- Gives a robotic mower's drive wheel its grip on grass.
- Rim, measured from the wheel's inner face: 196.2 mm diameter at 0, 197 at 35.5, then a step down to 188 as far as 38. The rim is polypropylene.
- The axle is 105 mm above the ground.
- Drives at up to 35 rpm, both ways, on wet banks of 40%.
- Peak torque 6.5 N·m; 300 N on the wheel off a kerb.
- Sun, rain, soil and grass sap.
- Yearly need: 30,000.

Peak torque is 62 N at the tread. Spread over the rim's 22,000 mm² it is about 0.003 MPa, so a TPE that bonds to polypropylene can be moulded straight on the wheel with no glue or separate fitting. At the rim's step the tyre turns in by 4.5 mm, which also locks it against sliding toward the inner face.

The tread's base is about 2.5 mm thick. A rib 2.6 mm wide runs round the middle at the full 105 mm radius, so the wheel rolls evenly on paving. From it, 22 lugs run to each shoulder, about 4 mm high at the rib and falling away outward. The two rows are staggered by half a pitch, so a new lug bites every 15 mm. The mould parts at the middle rib, and the lugs taper toward both sides so that they draw.

The part in build123d (millimetres):

```python
"""Tyre."""

from functools import cache
from build123d import *

WHEEL_R = 105
WHEEL_W = 38
RIM_R = 98.5
TREAD_R, LUGS = 101, 22


def outline(corners, radius=0):
    """A flat face through corners, each rounded to radius or to its own third number."""
    with BuildSketch() as sketch:
        with BuildLine():
            Polyline(*[corner[:2] for corner in corners], close=True)
        make_face()
        for x, y, r in [(*corner, radius)[:3] for corner in corners]:
            if r:
                fillet(sketch.vertices().sort_by_distance((x, y, 0))[0], r)
    return sketch.face()


def oblong(x0, x1, y0, y1, radius=0):
    return outline([(x0, y0), (x1, y0), (x1, y1), (x0, y1)], radius)


def turned(profile):
    """A solid of revolution about z from (radius, z) corners."""
    return Solid.revolve(Plane.XZ * outline(profile), 360, Axis.Z)


def rim_seat():
    """(radius, z) corners of the face that the tyre is moulded on."""
    return [(RIM_R - 0.4, 0), (RIM_R, WHEEL_W - 2.5), (RIM_R - 4.5, WHEEL_W - 2.5), (RIM_R - 4.6, WHEEL_W)]


@cache
def make_tyre():
    """Soft tread: a middle rib, and staggered lugs toward both shoulders."""
    middle = WHEEL_W / 2
    with BuildPart() as tyre:
        add(turned([*rim_seat(), (RIM_R - 0.5, WHEEL_W), (TREAD_R - 0.3, WHEEL_W - 3), (TREAD_R, middle + 1.7), (WHEEL_R, middle + 1.3), (WHEEL_R, middle - 1.3),
                    (TREAD_R, middle - 1.7), (TREAD_R - 0.4, 0)]))
        for way, start in ((1, 0), (-1, 180 / LUGS)):
            steps = [(0, WHEEL_R - 0.1, 1.8), (13.5, WHEEL_R - 0.6, 1.6), (17.5, TREAD_R + 0.3, 1.5)]
            lug = Solid.make_loft([oblong(RIM_R + 0.3, r, -half, half).outer_wire().moved(Pos(0, 0, middle + way * z)) for z, r, half in steps], True)
            with PolarLocations(0, LUGS, start):
                add(lug)
    return tyre.part


result = make_tyre()
```
